Inside a toy bird, each wing hangs on a lever that spreads it by 30° as the body bows. One shape should serve both sides: 800,000 a year.

Datum: the middle of a steel pin, 1.5 mm thick, that runs along the bird's back. Two levers share it, one for each wing, in a space that reaches 5.25 mm each way from the datum. The wing has a socket, 7.1 mm along the pin and 1.7 mm high. Its mouth is 6.3 mm out from the pin and its upper face 2.5 mm below the pin's axis. It is 3.2 mm deep, and the wing is cemented there.

A fixed crossbar works both levers from below. Its top lies 4.2 mm under the pin's axis at rest and reaches 4.6 mm to each side. During the bow it rises 1.84 mm and slides along the pin from 2.8 to 0.6 mm ahead of the datum. The wing's weight must fold it again, so friction counts.

The 30° come from where the crossbar touches. With the lever's heel 2.6 mm out and 4.2 mm below the pin, a lift of 1.84 mm turns it by just that angle, and the heel stays on the bar.

The bar drags along the pin as it slides, which could cock a short hub. So the knuckle is 5 mm long with a bore of 1.6 mm. It fills only one side of the datum. A second lever, turned end for end, puts its knuckle on the other side, and both arms stay centred.

The arm is 7 mm wide, so the bar stays under it through its whole slide. It is 1.6 mm thick and reaches 9.5 mm out, filling the wing's socket; its end is chamfered to enter. A web joins knuckle and arm.

ABS suits the cemented joint. The mould has two plates, parted at the knuckle's inner face.

CAD program (CadQuery, mm):

```python
"""Wing lever. Turns on the wings' pin (Z) with a long knuckle, which lies beside that of the other lever; its heel rides on the fixed crossbar. X points out to the wing, Y up."""

import cadquery as cq

RIB_DRAFT = 0.6
LEAD = 0.35  # chamfer at the arm's tip and the knuckle's far end
PIN_PLAY = 0.1
WING_PIN_D = 1.5
LEVER_T, LEVER_DROP, LEVER_H, LEVER_L, LEVER_HEEL = 7, 4.2, 1.6, 9.5, 2.6
KNUCKLE_R, KNUCKLE_L, KNUCKLE_GAP = 1.7, 5, 0.05


def spin(profile):
    """Revolves a profile of (radius, z) about the upright."""
    return cq.Workplane("XZ").polyline(profile).close().revolve(360, (0, 0), (0, 1))


top, heel, end = LEVER_H - LEVER_DROP, LEVER_HEEL, LEVER_T / 2
parting = cq.Workplane("XY", origin=(0, 0, KNUCKLE_GAP))
arm = [(heel, -LEVER_DROP), (LEVER_L - LEAD, -LEVER_DROP), (LEVER_L, LEAD - LEVER_DROP), (LEVER_L, top - LEAD), (LEVER_L - LEAD, top), (heel + 0.6, top), (heel - 0.2, top - 0.8)]

lower = (
    cq.Workplane("XY", origin=(0, 0, -KNUCKLE_GAP))
    .polyline(arm).close()
    .extrude(end + KNUCKLE_GAP, taper=RIB_DRAFT)
    .mirror("XY")
)
lever = parting.polyline(arm).close().extrude(end - KNUCKLE_GAP, taper=RIB_DRAFT).union(lower)
for z in (-end, end):
    lever = lever.cut(
        cq.Workplane("XZ")
        .polyline([(LEVER_L - 0.7, z), (LEVER_L, z), (LEVER_L, z * 0.9)]).close()
        .extrude(2 * LEVER_DROP, both=True)
    )

web = (
    cq.Workplane("XY", origin=(0, 0, KNUCKLE_GAP))
    .polyline([(0.2, -1.2), (heel, top - 0.9), (5.2, top - 0.5), (1, 0.9)]).close()
    .extrude(end - KNUCKLE_GAP, taper=RIB_DRAFT)
)
r, far = (WING_PIN_D + PIN_PLAY) / 2, KNUCKLE_GAP + KNUCKLE_L
knuckle = spin([(0, KNUCKLE_GAP), (KNUCKLE_R, KNUCKLE_GAP), (KNUCKLE_R - 0.05, far - LEAD), (KNUCKLE_R - LEAD, far), (0, far)])
bore = spin([(0, KNUCKLE_GAP), (r + 0.2, KNUCKLE_GAP), (r, KNUCKLE_GAP + 0.3), (r, far - 0.3), (r + 0.2, far), (0, far)])

result = lever.union(web).union(knuckle).cut(bore)
```
